- Spreads the load of a swivel castor into the floor of a thin-walled steel beam.
- Beam: 60 mm wide with 4 mm corner radii; its floor is 1.5 mm thick at the front mounts and 1.9 mm at the rear.
- Castor: its M12 stem screws into a turned steel boss, 19.9 mm across, which passes through this part on the beam's centreline and is welded to it.
- Worst load: 720 N upward at the wheel, which trails 35 mm from the stem and can swing to any side.
- Each frame has four castors, and 60 frames are built a year.
- The frame is used indoors and wiped down daily.

The trailing wheel tips its stem with 720 N x 35 mm = 25.2 N m. A 1.5 mm floor would flex under that, so the plate has to carry the moment out to the beam's side walls.

It is 55 mm across the beam, which reaches almost to the walls and leaves 2.5 mm each side for a fillet weld. Along the beam it is 54 mm. The weakest section runs through the hole: (54 - 20) x 6² / 6 = 204 mm³ on a 6 mm plate. Half the moment goes each way, so the stress is about 62 MPa in S235.

A rectangle with one hole needs only flat bar, a saw and a drill. The 20 mm hole locates the boss with 0.1 mm of play before welding.

CAD program (CadQuery, mm):

```python
"""Castor plate. Carries the castor's moment out to the beam's side walls."""

import cadquery as cq

CASTOR_PLATE, CASTOR_PLATE_T = (54, 55), 6
BOSS_D = 20

result = (
    cq.Workplane("XY")
    .box(*CASTOR_PLATE, CASTOR_PLATE_T)
    .faces(">Z")
    .workplane()
    .hole(BOSS_D)
)
```
